- Six shock absorbers carry a tracked robot. On each, this part holds one end of the coil spring and sets its preload.
- It sits on the damper's aluminium body, which has an M24 x 1.5 outside thread 30 mm long.
- The spring's closed end bears on it. The spring is 26 mm inside and 36 or 38 mm outside, depending on the shock.
- Greatest spring force: 1,220 N, along the axis.
- It is adjusted by hand tool with the shock in place, and must then keep its setting under vibration.
- Room: 48 mm between the link plates on either side.
- Mud, water and grit.
- Needed: 600 a year.

With 1,220 N on an M24 thread, strength is easy. An 8 mm long thread has roughly π × 24 × 8 / 2 = 300 mm² in shear, so it sees about 4 MPa. That allows 6061-T6, turned from both ends and anodised against the wet.

The outside is 38 mm, to match the largest spring and stay well inside the 48 mm between the plates. The ring's flat end is the spring's seat.

There is no room to swing an open spanner across flats, so six radial holes, 4 mm wide and 4 mm deep, take a pin spanner. One hole's step of 60 degrees moves the seat by 1.5 / 6 = 0.25 mm.

Midway between two of them an M4 hole goes right through the 7 mm wall. A set screw in it presses a nylon pad on the damper's thread and keeps the setting. Without the pad, the steel screw would bruise the aluminium thread, and the nut would bind when it is next turned. A pad 3 mm wide and 2 mm thick and a screw 5 mm long just fill the wall.

The part in CadQuery (millimetres):

```python
"""Preload nut."""

import cadquery as cq

SEAT_D = 38


def radial_bores(angles, r, z, d, depth):
    """Holes that enter a cylinder about z, toward its axis."""
    bore = cq.Workplane("YZ", origin=(r - depth, 0, z)).circle(d / 2).extrude(depth + 1)
    return [bore.rotate((0, 0, 0), (0, 0, 1), a) for a in angles]


def tube(inner, outer, z0, z1, edge=0.4):
    return (
        cq.Workplane("XY", origin=(0, 0, z0))
        .circle(outer / 2)
        .circle(inner / 2)
        .extrude(z1 - z0)
        .faces("|Z")
        .edges()
        .chamfer(edge)
    )


PRELOAD_LOCK = radial_bores([30], SEAT_D / 2, -4, 4, 8)  # tap (through)
PRELOAD_NUT_HOLES = radial_bores(range(0, 360, 60), SEAT_D / 2, -4, 4, 4) + PRELOAD_LOCK  # spot (flat seat)

piece = tube(24, SEAT_D, -8, 0, 0.8)
for hole in PRELOAD_NUT_HOLES:
    piece = piece.cut(hole)

result = piece
```
